Each of three cubicles needs a sheet that closes its right side and parts its cables from the next cubicle: 600 a year. Use y from the frame's face and z from the floor.

It lies on rails with M5 threads at y 90, 230, 290, 350 and 430, at z 276, 1,150 and 1,914.5. The front post ends at y 50, the rear post begins at 530, and the head sill is at z 2,158.5. Neutral and earth bars cross below z 125. The main busbars cross at y 500 to 510, between z 1,560 and 1,870.

Installers tie motor cables to the inner face, up to z 1,600. In the middle cubicle a cable chute hooks in with two tabs, 1.52 thick and 20 high, their rear faces at y 276, z 480 and 960. Two 4.2 mm tapping screws hold its front at y 62, at the same heights.

Dry indoor air; no load beyond the cables' ties.

The busbars decide the outline. Below z 1,170 the sheet runs back to y 528, 2 mm short of the rear post, and so separates the cable rooms. Above that it ends at y 443 and leaves 57 mm to the main bars. Its lower edge is at z 135, over the neutral and earth bars.

It stays flat, because screws hold it to the rails at all three heights; 1.52 mm is enough for a wall that carries only ties. Galvanised sheet needs no paint in a dry room. It is punched, which also raises the tie bridges in the same setting.

There are eight bridges, in two rows at y 140 and 250, 400 mm apart in height. They are lanced from the sheet itself, so cable ties need no added parts.

All three sheets have the chute's two slots and two 3.3 mm pilot holes, though only one uses them. That keeps one part for 600 places.

CAD program (FreeCAD, mm):

```python
"""Side sheet. Closes a cubicle's right side and has bridges for the installer's cable ties. Its lower part reaches back to the rear post, and parts the cable rooms of two cubicles.
x runs from the inner face toward the rails, y from the frame's face, z from the floor."""

import math
import FreeCAD as App
import Part
from FreeCAD import Vector

DEPTH = 580
HEIGHT = 2200
PANEL_T = 1.52
SCREW_HOLE = 5.5
SMALL_PILOT = 3.3
POST_D = 50
FRAME_TOP = HEIGHT - PANEL_T
SILL_H = 40
RAIL_H = 40
REAR_RAIL_Y = DEPTH - POST_D
LOW_DECK, MID_DECK, TOP_DECK = 296, 1170, 1934.5  # upper faces
DECK_RAILS = [z - RAIL_H / 2 for z in (LOW_DECK, MID_DECK, TOP_DECK)]
BREAKER_BACK, BAY_BACK = 335, 415  # faces of the partitions
FLANGE = 28
FLANGE_HOLE = 15  # from a flange's heel to its holes
DECK_SCREW_YS = (90, 230)
EARTH_SCREW_Y = 290
SIDE_SCREW_YS = (*DECK_SCREW_YS, EARTH_SCREW_Y, BREAKER_BACK + FLANGE_HOLE, BAY_BACK + FLANGE_HOLE)
WIREWAY_TOP = 135  # the neutral and earth bars pass under the side sheets
CHUTE_YS = (77, 276)
CHUTE_ZS, CHUTE_SCREW_Y, CHUTE_TAB = (480, 960), 62, (5, 20)  # its screws and tabs
BRIDGE_L, BRIDGE_W, BRIDGE_H = 22, 5, 4  # lanced for cable ties
TIE_PITCH = 200
FIELD_TIES = [(y, z) for y in (140, 250) for z in range(400, 1900, 2 * TIE_PITCH)]  # for the installer's cables


def block(xs, ys, zs):
    return Part.makeBox(xs[1] - xs[0], ys[1] - ys[0], zs[1] - zs[0], Vector(xs[0], ys[0], zs[0]))


def holes(d, points, start, end):
    return [Part.makeCylinder(d / 2, end - start, Vector(start, y, z), Vector(1, 0, 0)) for y, z in points]


def humps(places, half, drop):
    """Trapezoid bars that rise toward -X, for wires that run along Z."""
    section = [(-half, 0), (half, 0), (half - BRIDGE_H, BRIDGE_H), (BRIDGE_H - half, BRIDGE_H)]
    bars = []
    for y, z in places:
        points = [Vector(drop - rise, y - BRIDGE_W / 2, z + along) for along, rise in section]
        bars.append(Part.Face(Part.makePolygon(points + points[:1])).extrude(Vector(0, BRIDGE_W, 0)))
    return bars


def tie_bridges(sheet, places, t=PANEL_T):
    """Strips lanced and raised from a sheet's face, each as (y, z)."""
    mitre = t * math.tan(math.pi / 8) / 2
    sheet = sheet.fuse(humps(places, BRIDGE_L / 2 + mitre, 0))
    return sheet.cut(humps(places, BRIDGE_L / 2 - mitre, t))


sheet = block((0, PANEL_T), (POST_D, BAY_BACK + FLANGE), (WIREWAY_TOP, FRAME_TOP - SILL_H - 2))
sheet = sheet.fuse(block((0, PANEL_T), (BAY_BACK + FLANGE, REAR_RAIL_Y - 2), (WIREWAY_TOP, MID_DECK))).removeSplitter()
sheet = tie_bridges(sheet, FIELD_TIES)

cuts = holes(SCREW_HOLE, [(y, z) for y in SIDE_SCREW_YS for z in DECK_RAILS], 0, PANEL_T)
cuts += holes(SMALL_PILOT, [(CHUTE_SCREW_Y, z) for z in CHUTE_ZS], 0, PANEL_T)
slot_y, slot_w, slot_h = CHUTE_YS[1] - PANEL_T / 2, PANEL_T + 0.8, CHUTE_TAB[1] + 2
cuts += [block((0, PANEL_T), (slot_y - slot_w / 2, slot_y + slot_w / 2), (z - slot_h / 2, z + slot_h / 2)) for z in CHUTE_ZS]

result = sheet.cut(cuts).removeSplitter()
Part.show(result)
```
